Four round receptacles have to face the operator from the side of a vertical iron drum, 364 mm in diameter. Please design the piece that carries them.

Take the box's centre as datum. The drum is straight from 36 mm below to 37 mm above it. Behind lies a round-ended window, 150 wide and 30 high, and four M4 threads at ±81 across and ±21 up, parallel to the box's axis.

Each receptacle has a 35 mm square flange with M3 screws on a 27 mm square, and a 27 mm body that reaches 16 mm behind the flange. Mated plugs have 33 mm coupling rings, turned by hand. All wires leave through the window. Indoor use, 30 boxes a year.

A flat front and a round back make this a milled block. At 30 a year 6061 bar is cheaper than a casting with its pattern, and indoors it can stay bare.

The receptacles stand in one row, 40 mm apart. That leaves 7 mm between coupling rings, and the outer 28.5 mm holes end at 74 mm, just inside the window's 75. Each hole runs straight through to the window, so the block needs no cavity or lid.

The face is 174 × 54. The block is 23 mm deep at the middle, more than the 16 mm bodies, and about 45 at the ends, where the drum curves away. The back is cut to the drum's radius and seats without a bracket. Four long M4 screws go in at the corners, their heads sunk 9 mm in 8 mm counterbores.

The part in CadQuery (millimetres):

```python
"""Connector box. The origin is the middle of its front face; z points out to the operator, and y is up, along the drum."""

import math
import cadquery as cq

PITCH = {3: 0.5, 4: 0.7, 5: 0.8, 6: 1.0, 8: 1.25, 10: 1.5, 16: 2.0}
CORE = {3: 2.5, 4: 3.3, 5: 4.2, 6: 5.0, 8: 6.8, 10: 8.5, 16: 14.0}
CLEARANCE = {3: 3.4, 4: 4.5, 5: 5.5, 6: 6.6, 8: 9.0, 10: 11.0}
COUNTERBORE = {3: 6.5, 4: 8.0, 5: 9.5, 6: 11.0, 8: 14.5, 10: 18.0}


def corners(x, y, about=(0, 0)):
    return [(about[0] + i * x, about[1] + j * y) for i, j in ((1, 1), (-1, 1), (-1, -1), (1, -1))]


LEAD_IN = 0.5
DRUM_D = 364
BOX_W = 174
BOX_H = 54
BOX_Y = 205
BOX_R = 3
BOX_SOCKETS = [(x, 0) for x in (-60, -20, 20, 60)]  # power, feedback, payload 1, payload 2
BOX_SCREW_M = 4
BOX_SCREW_SUNK = 9  # depth of the counterbore
BOX_SCREW_X, BOX_SCREW_Y = 81, 21
BOX_BACK = BOX_Y - math.sqrt((DRUM_D / 2) ** 2 - BOX_SCREW_X**2)  # depth of the box at its screws
SOCKET_T = 2.5
SOCKET_HOLE = 28.5
SOCKET_PITCH = 27
SOCKET_SCREW_M = 3
SOCKET_SCREW_LENGTH = 8


def tapped_hole(m, length, grip):
    """The cutter for a blind tapped hole, from z = 0 down; it ends in the drill's cone."""
    tapped = length - grip + 2 * PITCH[m]
    drilled = tapped + 2 * PITCH[m]
    return (
        cq.Workplane("XZ")
        .polyline([
            (0, 0),
            (m / 2, 0),
            (m / 2, -tapped),
            (CORE[m] / 2, -tapped),
            (CORE[m] / 2, -drilled),
            (0, -drilled - 0.18 * CORE[m]),
        ])
        .close()
        .revolve(360, (0, 0, 0), (0, 1, 0))
    )


drum = cq.Workplane("XZ", origin=(0, 0, -BOX_Y)).circle(DRUM_D / 2).extrude(BOX_H, both=True)
socket_tap = tapped_hole(SOCKET_SCREW_M, SOCKET_SCREW_LENGTH, SOCKET_T)
socket_screws = [p for place in BOX_SOCKETS for p in corners(SOCKET_PITCH / 2, SOCKET_PITCH / 2, place)]

box = (
    cq.Workplane("XY")
    .rect(BOX_W, BOX_H)
    .extrude(-2 * BOX_BACK)
    .edges("|Z")
    .fillet(BOX_R)
    .cut(drum)  # it lies on the drum
    .faces(">Z")
    .edges()
    .chamfer(LEAD_IN)
)
box = (
    box.faces(">Z")
    .workplane(origin=(0, 0, 0))
    .pushPoints(BOX_SOCKETS)
    .hole(SOCKET_HOLE)
)
box = (
    box.faces(">Z")
    .workplane(origin=(0, 0, 0))
    .pushPoints(corners(BOX_SCREW_X, BOX_SCREW_Y))
    .cboreHole(CLEARANCE[BOX_SCREW_M], COUNTERBORE[BOX_SCREW_M], BOX_SCREW_SUNK)
)
for x, y in socket_screws:
    box = box.cut(socket_tap.translate((x, y, 0)))

result = box
```
